Under a pool robot turns a driven PVC tube, 32 mm in diameter, with its axis 30.3 mm above the pool floor; this part covers half of it and does the scrubbing, in both directions, at up to 104 rpm. From the robot's middle plane, a 6 mm vent hole in the tube must stay clear out to 3 mm, a hub flange limits the other end at 138 mm, and a tunnel of 34 mm radius surrounds the top. Tiles and vinyl liners must not be scratched, the water is chlorinated, and worn parts are changed without glue; production is 60,000 a year.

Soft fins suit liners and tiles, so the part is a TPE sleeve with eight straight fins. Straight, radial fins scrub alike both ways.

They reach 32 mm from the axis as moulded, and about 32.35 mm on the tube, which pushes the stretched sleeve's wall outward. That is about 2.05 mm more than the height above the floor, so each fin bends as it passes, and about 1.65 mm still remain to the tunnel. A fin tapers from 1.6 mm at the root to 0.9 mm at the tip. Ten slits, 7 mm deep, divide it into tongues about 11 mm wide that follow joints and unevenness one by one.

The sleeve's bore is 31.2 mm, so it stretches by 2.5% and grips the tube without glue. It runs from 4 to 137.8 mm, clear of the vent and up to the flange. It is moulded on a mandrel in four segments, which draw straight off the fins. The grip depends on friction alone and should be tried with a jammed brush.

CAD program (build123d, mm):

```python
"""Active brush mat."""

import math
from build123d import *

DRAFT = 0.6  # least draft, degrees
MAT_BASE = 2.1
FIN_SLIT = 12.5
RING_RIB_R = 25.5  # reach of low fins between two fields of fins; this mat has one field, so none
BRUSH_TUBE_D = 32
BRUSH_OUT = 138
BRUSH_FINS = 8
BRUSH_FIN_R = 32
BRUSH_MAT_IN = 4


def slope(angle):
    return math.tan(math.radians(angle))


def rect(x0, x1, y0, y1, r=0):
    return [(x0, y0, r), (x1, y0, r), (x1, y1, r), (x0, y1, r)]


def corners_of(corners):
    """Each corner's point and radius, and the directions of the sides before and after it."""
    points = [Vector(c[0], c[1]) for c in corners]
    for k, c in enumerate(corners):
        yield points[k], c[2] if len(c) > 2 else 0, (points[k] - points[k - 1]).normalized(), (points[(k + 1) % len(points)] - points[k]).normalized()


def inset(corners, by):
    """An anticlockwise outline moved inward, its radii following."""
    moved = []
    for point, r, before, after in corners_of(corners):
        point += Vector(-before.Y - after.Y, before.X + after.X) * (by / (1 + before.dot(after)))
        moved.append((point.X, point.Y, r and max(r - math.copysign(1, before.cross(after).Z) * by, 0.3)))
    return moved


def outline(corners):
    """A face from corners (x, y) or (x, y, radius)."""
    ends = []
    for point, r, before, after in corners_of(corners):
        half = math.acos(max(-1, min(1, before.dot(after)))) / 2
        crest = point + (after - before).normalized() * (r / math.cos(half) - r) if r else None
        ends.append((point - before * (r * math.tan(half)), crest, point + after * (r * math.tan(half))))
    edges = []
    for (start, crest, end), following in zip(ends, ends[1:] + ends[:1]):
        if crest is not None:
            edges.append(Edge.make_three_point_arc(start, crest, end))
        edges.append(Edge.make_line(end, following[0]))
    return Face(Wire(edges))


def blend(levels, plane=Plane.XY, mode=Mode.ADD):
    """A ruled loft through (corners, height) levels."""
    add(Solid.make_loft([(plane.offset(z) * outline(corners)).outer_wire() for corners, z in levels], ruled=True), mode=mode)


def pad(corners, z0, z1, draft=DRAFT, plane=Plane.XY, mode=Mode.ADD):
    """An outline at z0, extruded to z1 and narrowing by the draft."""
    if draft:
        blend([(corners, z0), (inset(corners, abs(z1 - z0) * slope(draft)), z1)], plane, mode)
    else:
        extrude(plane.offset(z0) * outline(corners), amount=z1 - z0, dir=plane.z_dir, mode=mode)


def pocket(corners, z0, z1, draft=DRAFT, plane=Plane.XY):
    pad(corners, z0, z1, draft, plane, Mode.SUBTRACT)


def turned(profile, places=((0, 0),), plane=Plane.XY, mode=Mode.ADD):
    """A profile of (r, z) corners, revolved at each place."""
    solid = Solid.revolve(Plane.XZ * outline(profile), 360, Axis.Z)
    add([plane * solid.moved(Pos(*place)) for place in places], mode=mode)


tube = BRUSH_TUBE_D
fins = BRUSH_FINS
tip = BRUSH_FIN_R
fields = [(BRUSH_MAT_IN, BRUSH_OUT - 0.2)]
root_t = 1.6
tip_t = 0.9

bore, base = 0.975 * tube, tube / 2 + MAT_BASE  # it is stretched on
with BuildPart() as fin:
    for z0, z1 in fields:
        count = round((z1 - z0) / FIN_SLIT)
        pad([(base - 1, -root_t / 2), (tip, -tip_t / 2), (tip, tip_t / 2), (base - 1, root_t / 2)], z0, z1, 0)
        for k in range(1, count):
            pocket(rect(tip - 7, tip + 1, -2, 2), z0 + (z1 - z0) * k / count - 0.6, z0 + (z1 - z0) * k / count + 0.6, 0)
    for (_, z0), (z1, _) in zip(fields, fields[1:]):
        pad([(base - 1, -1.5), (RING_RIB_R, -1.4), (RING_RIB_R, 1.4), (base - 1, 1.5)], z0, z1, 0)
with BuildPart() as mat:
    turned([(bore / 2, fields[0][0]), (base, fields[0][0]), (base, fields[-1][1]), (bore / 2, fields[-1][1])])
    add([solid.rotate(Axis.Z, 360 * k / fins) for k in range(fins) for solid in fin.solids()])

result = mat.part
```
